A pallet stacker's control deck needs a base that carries its raised housing and closes the body below. With x from the truck's middle and y toward the forks from the mast's back, the body's edge lies at y −308 in front and x ±438 at the sides, with 26° facets. The uprights stand between x ±321 and ±362, from y −121 to 0. A frame shelf supports the deck from below, with M5 screws coming up at (±398, −26), (±398, −96) and (±356, −150). Stop-button cables of 4 mm pass at (±392, −56). Cables from fittings up to x ±258 come down near y −187. A touch panel slopes above the front, and the axes of its two lower screws, which are driven from behind, cross the deck at x ±95, y −215. It is used indoors; 200 a year are required.

I make this a flat sheet of 3 mm DC01, laser-cut, to which the deck's other sheets are welded. It fills the body's outline and is cut back to y −124 across the mast, 3 mm ahead of the uprights. Two ears run on beside them to y 0.

The screws come from below, where nobody can hold a nut on top once the housing is closed. Six self-clinching M5 nuts therefore go into 6.4 mm holes.

One T-shaped window serves two needs. Its front part, 216 mm wide from y −280 to −208, lets a driver reach the touch panel's lower screws along their own axes. Its rear part is 560 mm wide and 42 deep, and takes the cables from the front buttons, key and lights. The two stop-button cables pass through separate 16 mm holes, which take grommets.

The model, in build123d:

```python
"""Deck plate."""

from math import acos, radians, sin, tan
from build123d import *

CLINCH = {3: (4.2, 6.3, 1.5), 4: (5.4, 7.9, 2), 5: (6.4, 8.7, 2), 6: (8.7, 11, 4)}  # self-clinching nuts: hole, body, height
NEAR, FAR = SIDES = (1, -1)
HALF, DEPTH, FRONT_HALF, FACET = 440, 310, 172, 26
FRONT_R, SIDE_R, EASE = 80, 60, 6  # each layer's corners are rounder by EASE, so that only the flats bear
CORNER_Y = -DEPTH + (HALF - FRONT_HALF) * tan(radians(FACET))
SHELL_T = 2
BAND_T, BAND_Z, DECK_T, DECK_HOLE = 3, (1064, 1121), 3, 16
DECK_TOP = BAND_Z[1] + DECK_T
TOP_STOP = (392, -56)
MAST_HALF = 362
MAST_DEEP = 121
BAY_HALF, BAY_Y = MAST_HALF + 2, -MAST_DEEP - 3
SHELF_T, SHELF_SCREWS = 10, ((398, -26), (398, -96), (356, -150))


def path(points, closed=False):
    """Lines through (x, y) corners; a third number rounds that corner."""
    n, corners = len(points), []
    for i, p in enumerate(points):
        here = Vector(p[0], p[1])
        if len(p) < 3:
            corners.append([here])
            continue
        a, b = ((Vector(*points[k % n][:2]) - here).normalized() for k in (i - 1, i + 1))
        half = acos(a.dot(b)) / 2
        reach = p[2] / tan(half)
        corners.append([here + a * reach, here + (a + b).normalized() * (p[2] / sin(half) - p[2]), here + b * reach])
    edges = []
    for i, corner in enumerate(corners):
        if len(corner) == 3:
            edges.append(Edge.make_three_point_arc(*corner))
        if (closed or i < n - 1) and (corners[(i + 1) % n][0] - corner[-1]).length > 1e-6:
            edges.append(Edge.make_line(corner[-1], corners[(i + 1) % n][0]))
    return Wire(edges)


def outline(points):
    face = Face(path(points, closed=True))
    return face if face.normal_at().Z > 0 else -face


def both(half):
    """The far side's corners, then the near side's."""
    return [(-p[0], *p[1:]) for p in half[::-1]] + list(half)


def inset(points, by):
    """The same run of corners, moved to its left."""
    ways = [(Vector(*b[:2]) - Vector(*a[:2])).normalized() for a, b in zip(points, points[1:])]
    moved = []
    for p, a, b in zip(points, ways[:1] + ways, ways + ways[-1:]):
        q = Vector(*p[:2]) + Vector(-a.Y - b.Y, a.X + b.X) * (by / (1 + a.dot(b)))
        moved.append((q.X, q.Y, *(r - by if a.cross(b).Z > 0 else r + by for r in p[2:])))
    return moved


def level(z):
    return Plane.XY.offset(z)


def spot(at, out):
    """A place on a face, with z out of it and x level."""
    out = Vector(out)
    return Plane(at, x_dir=(1, 0, 0) if abs(out.Z) > 0.999 else Vector(0, 0, 1).cross(out), z_dir=out).location


def sunk(places, depth):
    return [place * Pos(0, 0, -depth) for place in places]


def turned(points, axis=Axis.Z):
    """Revolves (radius, height) corners about z, or (x, radius) corners about x."""
    with BuildPart(mode=Mode.PRIVATE) as body:
        revolve((Plane.XZ if axis == Axis.Z else Plane.XY) * outline(points), axis)
    return body.part


def bore(places, profile):
    tool = turned([(0, 0), *profile, (0, profile[-1][1])])
    with Locations(*places):
        add(tool, mode=Mode.SUBTRACT)


def drill(places, d, depth):
    bore(places, [(d / 2, 0), (d / 2, -depth)])


def plan(by=0, back=0, ease=0):
    """The body's outline from the far side round the front to the near side."""
    return inset(both([(FRONT_HALF, -DEPTH, FRONT_R + ease), (HALF, CORNER_Y, SIDE_R + ease), (HALF, back)]), by)


DOWN = (0, 0, -1)
DECK_WIRES = [Pos(s * TOP_STOP[0], TOP_STOP[1], DECK_TOP) for s in SIDES]
DECK_SCREWS = [spot((s * x, y, BAND_Z[1] - SHELF_T), DOWN) for s in SIDES for x, y in SHELF_SCREWS]

near = [*plan(SHELL_T, 0, EASE)[3:5], (HALF - SHELL_T, 0, 2 * BAND_T), (BAY_HALF, 0), (BAY_HALF, BAY_Y)]
with BuildPart() as deck:
    with BuildSketch(level(BAND_Z[1])):
        add(outline(both(near)))
        add(outline(both([(108, -280, 10), (108, -208), (280, -208, 10), (280, -166, 10)])), mode=Mode.SUBTRACT)
    extrude(amount=DECK_T)
    drill(DECK_WIRES, DECK_HOLE, DECK_T)
    drill(sunk(DECK_SCREWS, SHELF_T), CLINCH[5][0], DECK_T)

result = deck.part
```
